- Lower housing of a bench plate reader; carries the whole instrument, up to 15 kg. 1,000 a year.
- Datum: mid-width on the bench; x right, y back, z up (mm).
- Four feet, 13 high, at (±239, −122) and (±239, 135).
- Chassis deck: underside at z 61, M4 screws from below at (−170, −135), (100, −135), (−170, 42), (60, 10), (−150, 150), (200, 140).
- Cover: meets at z 71, outline 580 x 378, from y −190 to 188; left of x −184 its front steps back to y −182. M4 screws from below at (−205, 170), (−35, 170), (240, 170), (−246, −88), with bosses ending at z 150, and at (250, −170), ending at z 72.
- 92 mm intake fan on the floor at (−150, −50), holes 82.5 square. A filter cover under it clips into two slots in the floor, at x −202 and −98.
- A 200 x 110 circuit board enters from below at (10, 85), on a hatch with 2.9 mm tapping screws at (−98, 45), (−98, 125), (118, 45) and (118, 125).
- Warm air and spills come through the deck within x −24 to 96, y −96 to −24; keep both off the electronics. A 60 mm fan under the deck at (65, −60) returns the air to the heated chamber above; its lead must get out.
- The cuvette port's drain hose, 4 mm bore, comes down at (71.1, −171.5) and must drain to the bench.
- Data sockets at the rear: x 36.5 (D-sub, 25 ways) and 99 (mini-DIN), z 33, on a plate inside with M3 screws at x −3.5, 76 and 114.
- Mains inside: any plastic must be V-0. Wiped with ethanol.

So many posts, openings and a duct in one piece call for a moulding, and 1,000 a year carries the tool. The mains parts settle PC-ABS V0. Walls are 3.5 mm.

Each deck and cover screw sits in a hollow post, open below, with 3 mm of plastic under its head. The bores taper by 1 degree so their cores draw. The tallest post rises 137 mm, from the underside to the cover's boss; that long core is the tool's delicate spot.

The duct's walls rise from the floor to the deck, 1.8 mm thick at the top. They keep warm air and spills together, and a 6 mm hole drains the spills to the bench. Intake slots are 6.5 mm wide, too narrow for a finger. The rear sockets' openings lie across the draw and need a slide. A tongue along the seam locates the cover. The front skirt has 47 shallow ribs.

The part in FreeCAD (millimetres):

```python
"""Base."""

import math
import FreeCAD as App
import Part
from FreeCAD import Vector

UP = Vector(0, 0, 1)
DOWN = Vector(0, 0, -1)
FRONT = Vector(0, -1, 0)
CLEAR = {3: 3.4, 4: 4.5}
wall, seam, reveal = 3.5, 71, 0.4
half_w, front_y, rear_y = 290, -182, 188
bumper_x = -184
bumper_y = -190
rim_z, foot_h, skirt_x, skirt_y, skirt_draft = 56, 13, 267, (-158.5, 176.5), 1.5
rib_pitch, rib_count = 11.2, 47
feet = [(x, y) for x in (-239, 239) for y in (-122, 135)]
channel_xs, channel_y, channel_w = (-205, -35, 240), 170, 20
cover_posts = [*[(x, channel_y, rim_z, 150) for x in channel_xs], (-246, -88, foot_h, 150), (250, -170, rim_z, 72)]
tongues = [((-280, bumper_x - 6), front_y, 1), ((bumper_x + 12, 280), bumper_y, 1), ((-280, 280), rear_y, -1)]
fan_x = 40
fan_pitch = 82.5
port_z, dsub_x, din_x, port_screw_xs = 33, -3.5, 59, (-43.5, 36, 74)
intake, filter_size = (-150, -50), 104
duct_x, duct_w, duct_t = (-24, 96.5), 72, 1.8
lid_x = (20.6, 111)
port_x = sum(lid_x) / 2
lane = -60  # middle of the duct, in y
deck_t = 5
deck_z = 66
deck_posts = [(-170, -135), (100, -135), (-170, 42), (60, 10), (-150, 150), (200, 140)]
air_box_x = 65
head_x = -5
drain_x, drain_y, spigot_h = 5.3, -171.5, 7
main_board_at, main_board_size = (10, 85), (200, 110)
PORTS = App.Placement(
    Vector(fan_x, skirt_y[1] - (seam - port_z) * math.tan(math.radians(skirt_draft)), port_z),
    App.Rotation(Vector(1, 0, 0), 90 - skirt_draft))


def span(middle, size):
    return middle - size / 2, middle + size / 2


def grown(ends, by):
    return ends[0] - by, ends[1] + by


def grid(x, y, dx, dy):
    return [(u, v) for u in span(x, dx) for v in span(y, dy)]


def level(points, z):
    return [Vector(x, y, z) for x, y in points]


def outline(x, y, z, r=0):
    """A rectangle with corners r, at height z."""
    if not r:
        return Part.makePolygon([Vector(x[0], y[0], z), Vector(x[1], y[0], z), Vector(x[1], y[1], z),
                                 Vector(x[0], y[1], z), Vector(x[0], y[0], z)])
    corners = ((x[1] - r, y[1] - r, 0), (x[0] + r, y[1] - r, 90), (x[0] + r, y[0] + r, 180), (x[1] - r, y[0] + r, 270))
    arcs = [Part.makeCircle(r, Vector(u, v, z), UP, a, a + 90) for u, v, a in corners]
    edges = []
    for a, b in zip(arcs, arcs[1:] + arcs[:1]):
        edges += [a, Part.makeLine(a.valueAt(a.LastParameter), b.valueAt(b.FirstParameter))]
    return Part.Wire(edges)


def block(x, y, z, r=0, angle=0):
    """A rectangle with corners r, drawn from z[0] to z[1] and narrowing by the draft angle."""
    by = abs(z[1] - z[0]) * math.tan(math.radians(angle))
    ends = [outline(x, y, z[0], r), outline(grown(x, -by), grown(y, -by), z[1], r and r - by)]
    return Part.makeLoft(ends, True, True)


def box(x, y, z):
    return Part.makeBox(x[1] - x[0], y[1] - y[0], z[1] - z[0], Vector(x[0], y[0], z[0]))


def pegs(points, way, d, length, angle=0):
    """Round pegs that start at the points and run along way, narrowing by the draft angle."""
    if not angle:
        return [Part.makeCylinder(d / 2, length, p, way) for p in points]
    tip = d / 2 - length * math.tan(math.radians(angle))
    return [Part.makeCone(d / 2, tip, length, p, way) for p in points]


def lean(face, z, inset):
    """Where a drafted face, drawn in by inset, lies at height z."""
    angle = math.radians(face[1])
    return face[0] + (seam - z) * math.tan(angle) + math.copysign(inset / math.cos(angle), angle)


def hull(inset, front, bottom, rear, left, right):
    """A drafted body below the seam, drawn in by inset. front, rear, left, right: (place at the seam, draft, edge radius);
    bottom: its height. An inset body runs on past the seam."""
    low, high = bottom + inset, seam - reveal + inset
    side = [(front, low), (rear, low), (rear, high), (front, high), (front, low)]
    body = Part.Face(Part.makePolygon([Vector(-300, lean(f, z, inset), z) for f, z in side])).extrude(Vector(600, 0, 0))
    for pick, face in ((min, front), (max, rear)):
        edges = [e for e in body.Edges if e.Length > 599 and e.CenterOfMass.z < low + 0.1]
        body = body.makeFillet(max(face[2] - inset, 1.5), [pick(edges, key=lambda e: e.CenterOfMass.y)])
    ends = [(left, low - 10), (right, low - 10), (right, high + 10), (left, high + 10), (left, low - 10)]
    body = body.common(
        Part.Face(Part.makePolygon([Vector(lean(f, z, inset), 200, z) for f, z in ends])).extrude(Vector(0, -400, 0)))
    for pick, face in ((min, left), (max, right)):
        end = pick(body.Faces, key=lambda f: f.CenterOfMass.x)
        edges = [e for e in end.Edges if e.CenterOfMass.z < high - 1]
        body = body.makeFillet(max(face[2] - inset, 1), edges)
    return body


def tongue(insets, z):
    """Strips along the straight runs of the seam"""
    strips = [box(x, sorted(y + way * v for v in insets), z) for x, y, way in tongues]
    for way in (1, -1):
        strips.append(box(sorted(way * (half_w - v) for v in insets), (front_y + 10, rear_y - 10), z))
    return strips


def base_form(inset):
    """The base as a solid, drawn in by inset."""
    right = (half_w, -2, 4)
    skirt = hull(inset, (skirt_y[0], skirt_draft, 3), foot_h, (skirt_y[1], -skirt_draft, 3),
                 (-skirt_x, skirt_draft, 2.5), (skirt_x, -skirt_draft, 2.5))
    channel = block(span(0, channel_w + 3 + 2 * inset), (-11.5 - inset, 40), (foot_h - 1, rim_z + inset), 9 + inset, 2)
    skirt = skirt.cut([channel.translated(Vector(x, channel_y, 0)) for x in channel_xs])
    body = hull(inset, (front_y, 2, 6), rim_z, (rear_y, -2, 6), (-half_w, 2, 5), right)
    bumper = hull(inset, (bumper_y, 2, 8), rim_z, (-140, -2, 8), (bumper_x, 2, 7.5), right)
    return skirt.multiFuse([body, bumper]).removeSplitter()


screw_wells = [*cover_posts, *[(x, y, foot_h, deck_z - deck_t) for x, y in deck_posts]]


def wells(thickness):
    """The hollow posts in which the cover's and the deck's screws sit: their bores, or with a thickness their outsides"""
    posts = []
    for x, y, foot, top in screw_wells:
        d = 10 + 2 * thickness + 2 * (top - foot) * math.tan(math.radians(1))
        posts += pegs([Vector(x, y, foot + thickness / 2)], UP, d, top - foot - (thickness / 2 or 3), 1)
    return posts


floor, top = foot_h + wall, deck_z - deck_t
hatch_posts = grid(*main_board_at, main_board_size[0] + 16, 80)
intake_screws = grid(*intake, fan_pitch, fan_pitch)
spigot, duct_y = (port_x + drain_x, drain_y), span(lane, duct_w)

rib = block(span(0, 3.8), (-0.5, 3), (rim_z + 1, foot_h + 0.5), angle=1)
ribs = [rib.translated(Vector((k - rib_count // 2) * rib_pitch, skirt_y[0], 0)) for k in range(rib_count)]

bosses = pegs(level(feet, floor), UP, 9, 9, 1)
bosses += pegs(level(hatch_posts, floor), UP, 7, 5, 1)
bosses += pegs(level([spigot], rim_z + wall), UP, 5, spigot_h, 1)  # for the cuvette port's drain hose

# the chamber's air returns to its fan through this duct, which is also the spill tray
duct = block(grown(duct_x, duct_t), grown(duct_y, duct_t), (top, floor), 5, -0.5)
duct = duct.cut(block(duct_x, duct_y, (top, floor), 3, 0.5))
duct = duct.cut(block(span(air_box_x + 10, 4), span(duct_y[1], 8), (top, top - 4), angle=1))  # for the fan's lead

openings = []
for k in range(-4, 5):  # intake slots, too narrow for a finger
    length = 2 * round(math.sqrt(43 ** 2 - (9.5 * k) ** 2))
    openings.append(block(span(intake[0], length), span(intake[1] + 9.5 * k, 6.5), (floor, foot_h), 3, 1))
openings += pegs([Vector(x, y, z) for x, y, _, z in screw_wells], DOWN, CLEAR[4], 3)
openings += pegs(level(feet, floor + 9), DOWN, 3.5, 9 + wall, 0.5)
openings += pegs(level(hatch_posts, floor + 5), DOWN, 2.4, 5 + wall, 0.5)
openings.append(block(*[span(middle, size + 4) for middle, size in zip(main_board_at, main_board_size)], (floor, foot_h), 3, 1))
openings += pegs([Vector(head_x, lane, floor)], DOWN, 6, wall, 1)  # the tray drains to the bench
openings += pegs(level([spigot], rim_z + wall + spigot_h), DOWN, 2.8, wall + spigot_h, 0.5)
openings += pegs(level(intake_screws, floor), DOWN, 5.4, wall, 1)
for x in span(intake[0], filter_size):
    openings.append(block(span(x, 3.6), span(intake[1], 13), (floor, foot_h), angle=1))
openings.append(box(span(fan_x + dsub_x, 56), (165, 180), span(port_z, 15)))
openings += pegs([Vector(fan_x + din_x, 180, port_z)], FRONT, 12.5, 15)
openings += pegs([Vector(fan_x + x, 180, port_z) for x in port_screw_xs], FRONT, 3.5, 15)

plaques = []  # over the ports
for x, w in ((dsub_x, 46), (din_x, 38)):
    plaque = Part.Face(outline(span(x, w), (10, 15), -0.5, 1)).extrude(Vector(0, 0, 1))
    plaques.append(plaque.transformed(PORTS.toMatrix()))

part = base_form(0).cut(base_form(wall))
part = part.multiFuse([*ribs, *wells(2.5), *bosses, duct, *tongue((1.9, 3.3), (seam - reveal, seam + 2.6)), *plaques])
part = part.removeSplitter()
part = part.cut(wells(0))
part = part.cut(openings)

result = part
Part.show(result)
```
